When the driver of a tracked chassis pulls a steering lever, a fork must push a spinning hub of hardened steel 12 mm along its shaft and hold it against a brake. This part sits between fork and hub: the hub's groove is 56 mm across and 12.3 mm wide, with a pushed wall 84 mm across; the fork straddles it with legs 97 mm apart and has two 8 mm pins on a line through the hub's axis, reaching in to 31 mm from that axis. The fork tilts 10.5 degrees and lifts the pins 0.8 mm on the way. The part has to drop into the groove from the side and enter a brake housing of 85 mm bore, slotted 26 mm wide on the pins' line. The push is 2.3 kN, with the hub turning at up to 1,200 rpm in oil; 400 a year.

Rubbing on a hardened steel hub in oil calls for bronze, and a half ring with two ears is easily sand-cast. Both sides are then faced and the pin holes reamed.

The ring swivels on the pins, so it lies flat on the hub's wall while the fork tilts. Rigid pads on the fork would bear on an edge. The holes are 8.03 mm for a free fit.

It is 12 mm thick, with 0.3 mm of play in the groove. The 59 mm bore leaves 1.5 mm round the hub, more than the 0.8 mm lift. Below the pins the opening runs straight down at 59 mm, so the shoe drops over the groove.

The outside is 80 mm, to enter the 85 mm bore. The ears are 21 mm wide for the 26 mm slots and reach 46 mm out, which gives each pin 15 mm of bearing. If only the bands beside the pins carry, about 520 mm², the push gives 4.5 MPa. The pin holes leave 2 mm of bronze on either side.

The part in CadQuery (millimetres):

```python
"""Fork shoe."""

import math
import cadquery as cq

STOCK = 2.5  # left on cast faces that are machined
DRAFT = 1.5
SLIPPER, SLIPPER_EAR = (59, 80, 12), (46, 21)  # the fork's shoe, a half ring: bore, outside, thick; its ears: reach, wide
FORK_PIN = (8, 30)
SLIPPER_BORE = FORK_PIN[0] + 0.03


def outline(plane, inset=0):
    """The half ring with its ears, drawn on a workplane, all sides moved in by inset."""
    (bore, outside, _), (reach, wide) = SLIPPER, SLIPPER_EAR
    inner, outer = bore / 2 + inset, outside / 2 - inset
    end, side = reach - inset, wide / 2 - inset
    shoulder = math.sqrt(outer**2 - side**2)  # where the ears leave the ring
    return (
        plane.moveTo(inner, -side)
        .lineTo(end, -side)
        .lineTo(end, side)
        .lineTo(shoulder, side)
        .threePointArc((0, outer), (-shoulder, side))
        .lineTo(-end, side)
        .lineTo(-end, -side)
        .lineTo(-inner, -side)
        .lineTo(-inner, 0)
        .threePointArc((0, inner), (inner, 0))
        .close()
    )


def fork_shoe_casting():
    depth = SLIPPER[2] / 2 + STOCK
    # the inner corners between ears and ring are rounded by the draft above the parting plane, sharp below it
    upper = outline(cq.Workplane("XY")).extrude(depth, taper=DRAFT)
    bottom = outline(cq.Workplane("XY", origin=(0, 0, -depth)), depth * math.tan(math.radians(DRAFT)))
    lower = outline(bottom.workplane(offset=depth)).loft(ruled=True)
    return upper.union(lower)


pin_hole = cq.Workplane("YZ").circle(SLIPPER_BORE / 2).extrude(1.5 * SLIPPER_EAR[0], both=True)

result = (
    fork_shoe_casting()
    .intersect(cq.Workplane("XY").box(200, 200, SLIPPER[2]))
    .cut(pin_hole)
)
```
